This pinion drives the tool-turning axis of a robot's wrist, and 150 are made a year. All heights count along its own axis from the wrist's centre: it meshes at 57 mm centre distance with a 58-tooth, module 1.5 spur gear lying between 146 and 158 mm, while another gear ends at 142 and must stay clear. Two 20 x 42 x 12 ball bearings hold it, in a plate from 162 to 228 mm, one flush with each face; above them a drive shaft with a 14 mm bore and a 5 mm keyway reaches from 232 to 259 mm. It passes 23 N m at peak in both directions, in grease.

The centre distance leaves 18 teeth. I make them 13 mm wide, from 145.5 to 158.5, so they cover the mating gear by 0.5 mm a side and stay 3.5 clear of the other one.

At 23 N m the teeth carry 23/0.0135 = 1.7 kN, and their roots about 1,700/(12 x 1.5 x 0.31) = 305 MPa, reversing. That calls for case-hardened 16MnCr5.

Pinion and shaft are one piece, because a bore would leave little under a 23 mm root circle. A 23.5 mm shoulder rests on the lower bearing, the 20 mm seat runs through both, and a groove at 228 mm takes a circlip that holds the set together. The end steps down to 14 mm with a 20 mm key seat.

I break the shoulder's edge by 0.1 mm at most, which leaves a face of 23.3 mm. A 0.5 mm chamfer would cut it to 22.5 mm, 0.7 short of the 23.2 mm that a 6004 bearing needs.

It is turned on a centre, keyed, hobbed and hardened, then ground on its seats.

The part in FreeCAD (millimetres):

```python
"""Short pinion."""

import math

import FreeCAD as App
import Part
from FreeCAD import Vector


def polar(r, angle, centre=(0, 0)):
    return centre[0] + r * math.cos(math.radians(angle)), centre[1] + r * math.sin(math.radians(angle))


def half_tooth(module, teeth, r, thinner):
    """Half the angle that an involute tooth takes at radius r, in degrees."""
    pressure = math.radians(PRESSURE_ANGLE)
    at_r = math.acos(min(module * teeth / 2 * math.cos(pressure) / r, 1))
    return math.degrees((math.pi / 2 - thinner / module) / teeth + math.tan(pressure) - pressure - math.tan(at_r) + at_r)


def tooth_outline(module, teeth, z):
    """Lines and arcs round a spur gear with a tooth on +X."""
    pitch = module * teeth / 2
    root, tip = pitch - 1.25 * module, pitch + module
    base = pitch * math.cos(math.radians(PRESSURE_ANGLE))
    middle = (base + tip) / 2
    parts = []
    for k in range(teeth):
        def on(r, side, k=k):
            angle = 360 * k / teeth + side * half_tooth(module, teeth, r, BACKLASH * module)
            return Vector(*polar(r, angle), z)
        parts += [
            Part.makeLine(on(root, -1), on(base, -1)),
            Part.Arc(on(base, -1), on(middle, -1), on(tip, -1)).toShape(),
            Part.makeLine(on(tip, -1), on(tip, 1)),
            Part.Arc(on(tip, 1), on(middle, 1), on(base, 1)).toShape(),
            Part.makeLine(on(base, 1), on(root, 1)),
            Part.makeLine(on(root, 1), on(root, -1, k + 1)),
        ]
    return Part.Wire(parts)


def cut_teeth(piece, module, teeth, start, end):
    """Cuts the gaps of a spur gear in a turned piece."""
    tip = module * teeth / 2 + module
    gear = Part.Face(tooth_outline(module, teeth, start)).extrude(Vector(0, 0, end - start))
    gaps = Part.makeCylinder(tip + 2, end - start, Vector(0, 0, start)).cut(gear)
    return piece.cut(gaps)


def key_seat():
    """The room of the key's seat, milled along X."""
    top, floor = SHAFT_D / 2, SHAFT_D / 2 - 3
    r = SEAT_HALF - 0.001
    y, z = SEAT_HALF - r, KEY_LENGTH / 2 - r
    centres = [(y, KEY_AT + z), (-y, KEY_AT + z), (-y, KEY_AT - z), (y, KEY_AT - z)]
    arcs = [[Vector(top, *polar(r, 90 * k + a, c)) for a in (0, 45, 90)] for k, c in enumerate(centres)]
    edges = []
    for a, b in zip(arcs, arcs[1:] + arcs[:1]):
        edges += [Part.Arc(*a).toShape(), Part.makeLine(a[2], b[0])]
    return Part.Face(Part.Wire(edges)).extrude(Vector(floor - top, 0, 0))


LEAD_IN = 0.5
PRESSURE_ANGLE = 20
BACKLASH = 0.025  # of the module, off each gear of a pair
SLIP = 0.04
SNUG = 0.01  # on the diameter of the bearings' seat

SHAFT_D, KEY_WIDTH = 14, 5  # as on the motor's shaft
PLATE_END = 228
BEARING_BORE = 20  # 6004
MODULE, TEETH, GEAR_START, GEAR_END = 1.5, 18, 145.5, 158.5
PLATE_UNDER = 162
SHOULDER_D, SHOULDER_BREAK = 23.5, 0.1  # the lower bearing needs a face of 23.2
SHAFT_TOP = 259
KEYED_L = 27
KEY_LENGTH, KEY_AT, SEAT_HALF = 20, SHAFT_TOP - KEYED_L / 2, (KEY_WIDTH - 0.02) / 2  # DIN 6885 seat, P9

clip, neck, end = PLATE_END + 1.3, SHAFT_TOP - KEYED_L, SHAFT_TOP - 0.5
tip = MODULE * TEETH / 2 + MODULE
shoulder = SHOULDER_D / 2
seat = (BEARING_BORE + SNUG) / 2
collar = BEARING_BORE / 2
keyed = (SHAFT_D - SLIP / 2) / 2

# (r, z) anticlockwise
profile = [
    (0, GEAR_START),
    (tip - LEAD_IN, GEAR_START),
    (tip, GEAR_START + LEAD_IN),
    (tip, GEAR_END - LEAD_IN),
    (tip - LEAD_IN, GEAR_END),
    (shoulder, GEAR_END),
    (shoulder, PLATE_UNDER - SHOULDER_BREAK),
    (shoulder - SHOULDER_BREAK, PLATE_UNDER),
    (seat, PLATE_UNDER),
    (seat, PLATE_END),
    (19 / 2, PLATE_END),
    (19 / 2, clip),
    (collar, clip),
    (collar, neck - LEAD_IN),
    (collar - LEAD_IN, neck),
    (keyed, neck),
    (keyed, end - LEAD_IN),
    (keyed - LEAD_IN, end),
    (0, end),
]
section = Part.Face(Part.makePolygon([Vector(r, 0, z) for r, z in profile + profile[:1]]))
pinion = section.revolve(Vector(0, 0, 0), Vector(0, 0, 1), 360)
pinion = cut_teeth(pinion, MODULE, TEETH, GEAR_START, GEAR_END)

result = pinion.cut(key_seat())
Part.show(result)
```
